Two of these hold the outer cover of a V-belt guard at its distance from the guard's back plate, which is 4.76 mm steel. From the plate's face to the inside of the cover it is 113.3 mm; the cover is 1.9 mm sheet and comes off for belt changes, each time by one M8x16 button screw per support. The guard shakes with a 5.5 kW motor, stands in a workshop with coolant mist, and we need 400 supports a year.

A plain round bar does this job. I saw it from 20 mm bright S235, face it to 113.3 mm and weld it to the back plate, which is of the same kind of steel. The support then stays put when the cover comes off, and only one screw has to be handled.

The free end is tapped M8. Under the 1.9 mm cover the screw reaches 14.1 mm into the bar, and the thread is 18.5 mm deep, so the screw clamps the sheet before it runs out of thread. At 20 mm the bar leaves 6 mm of steel round the thread, a broad seat for the sheet and enough girth for a sound weld.

Both ends get a 0.5 mm chamfer. The thread is plugged while the welded guard is painted.

The part in OpenSCAD (millimetres):

```openscad
// Belt guard post.

$fn = 96;

THIN = 1.9;
PLATE = 4.76;
BELT_GUARD_X = [265, 385];

d = 20;
length = BELT_GUARD_X[1] - THIN - BELT_GUARD_X[0] - PLATE;
thread = 8;
pitch = 1.25;
edge = 0.5;
eps = 0.01;

// A shaft from z = start up to z = end, with both ends chamfered.
module shaft(d, start, end) {
    r = d / 2;
    rotate_extrude()
        polygon([
            [0, start],
            [r - edge, start],
            [r, start + edge],
            [r, end - edge],
            [r - edge, end],
            [0, end]
        ]);
}

// A tapped hole for a thread that reaches to -depth: two pitches more of thread, and two of core hole.
module tap(d, depth, pitch) {
    core = round((d - pitch + 0.01) * 10) / 10;
    translate([0, 0, -depth - 2 * pitch])
        cylinder(d = d, h = depth + 2 * pitch + eps);
    translate([0, 0, -depth - 4 * pitch])
        cylinder(d = core, h = depth + 4 * pitch);
}

difference() {
    shaft(d, -length, 0);
    tap(thread, 16, pitch);
}
```
